Springs, a locking stay and two clamp levers all fasten to the 42 mm aluminium tubes of a simulator's cage, and one common anchor point should serve the seven places in each rig, 140 a year. Each fitting ends in an M8 thread that enters by 11 mm, square to the tube's inner side. The thread's axis crosses the tube's centreline at two places, passes about 10 mm beside it at two more and stands 30 mm clear of it at the other three. The stay is the hardest case: a trainee's foot can put 1,000 N through it, across the anchor.

One flat shape can do every job: laid along the tube it puts the thread on or near the centreline, and turned outward it reaches 30 mm away. It is laser-cut from 12 mm 6061, which can be welded to the tubes and takes the full 11 mm of thread.

The outline is a slot shape, 56 × 24 mm, with the M8 hole at the centre of one round end. Turned outward, the other end runs 14 mm past the tube's centreline, which leaves length for a weld on both sides. Round ends have no corners to catch a sleeve.

For the stay, 1,000 N × 30 mm = 30 N·m on a 12 × 24 mm section gives 26 MPa, low enough for aluminium softened by welding.

The model, in CadQuery:

```python
"""Lug."""

import cadquery as cq

LUG_THICK = 12
LUG_WIDTH = 24
LUG_LENGTH = 32

result = (
    cq.Workplane("XY")
    .center(LUG_LENGTH / 2, 0)
    .slot2D(LUG_LENGTH + LUG_WIDTH, LUG_WIDTH)
    .extrude(LUG_THICK)
    .cut(cq.Workplane("XY").circle(8 / 2).extrude(LUG_THICK))  # M8, tapped through
)
```
